The lower end of a drone's folding antenna mast needs this joint. Heights are from its pivot, a 3 mm pin across a slot 4.1 mm wide in a round post of 12 mm. The slot's floor is at −4 mm and the post's top at 5 mm. The mast must stop upright, fold 90° forward, and never go backward. A hand collar with an M8 thread between 11 and 19 mm jams on the post to lock it; it needs 3 mm of lift to free the fold. Above, a 4 mm rod carries the antenna, whose middle is at 160 mm, with its lower end at 42 mm. A knock there may reach 19 N. It stands in the rain, and 150 are made a year.

The piece is turned from 7075 bar, and then two flats leave a tongue 4 mm thick. The round part starts 8 mm above the pivot. The post's corner is √(6² + 5²) = 7.8 mm away, so the round clears it as the mast swings.

The tongue's lower front corner is rounded about the pivot and the rear one is left square. Upright, its flat end rests on the slot's floor. It can roll forward until its front face lies there, but the square heel blocks it backward.

The M8 thread runs from 10 to 21 mm, which lets the collar rise 2 mm and stay fully engaged, and 3 mm to free the fold. Above it a 6.5 mm stem goes up to 62 mm, with a socket 4.1 mm wide and 20 mm deep where the rod is glued. At the socket's floor the knock gives 19 × 118 / 22.7 mm³ = 99 MPa, so the thinner rod bends first.

The model, in FreeCAD:

```python
"""Mast knuckle. About its pivot: a tongue with a square heel aft, an M8 thread for the collar, a socket for the rod."""

import FreeCAD as App
import Part
from FreeCAD import Vector

LEAD_IN = 0.5
TONGUE_W = 4
TONGUE_H = 8
KNUCKLE_D = 8
KNUCKLE_THREAD = 21
KNUCKLE_STEM = (6.5, 62)
MAST_PIN_D = 3
ROD_D = 4
ROD_SOCKET = 20


def revolved(points):
    """The body of revolution of a half section (r, z)."""
    corners = [Vector(x, 0, z) for x, z in points]
    face = Part.Face(Part.makePolygon(corners + corners[:1]))
    return face.revolve(Vector(0, 0, 0), Vector(0, 0, 1), 360)


KNUCKLE = [(KNUCKLE_STEM[0] / 2 - LEAD_IN, KNUCKLE_STEM[1]), (KNUCKLE_STEM[0] / 2, KNUCKLE_STEM[1] - LEAD_IN), (KNUCKLE_STEM[0] / 2, KNUCKLE_THREAD + 0.75),
           (KNUCKLE_D / 2, KNUCKLE_THREAD), (KNUCKLE_D / 2, -KNUCKLE_D / 2)]

r = KNUCKLE_D / 2
part = revolved([(0, KNUCKLE_STEM[1]), *KNUCKLE, (0, -r)])
for y in (TONGUE_W / 2, -TONGUE_W / 2 - KNUCKLE_D):
    part = part.cut(Part.makeBox(2 * KNUCKLE_D, KNUCKLE_D, 2 * TONGUE_H, Vector(-KNUCKLE_D, y, -TONGUE_H)))

corner = Part.makeBox(r + 1, 2 * r, r + 1, Vector(0, -r, -r - 1))
corner = corner.cut(Part.makeCylinder(r - 0.01, 2 * r + 2, Vector(0, -r - 1, 0), Vector(0, 1, 0)))
part = part.cut(corner)
part = part.cut(Part.makeCylinder((MAST_PIN_D + 0.03) / 2, 2 * r, Vector(0, -r, 0), Vector(0, 1, 0)))

part = part.cut(Part.makeCylinder((ROD_D + 0.1) / 2, ROD_SOCKET, Vector(0, 0, KNUCKLE_STEM[1] - ROD_SOCKET)))

result = part.removeSplitter()
Part.show(result)
```
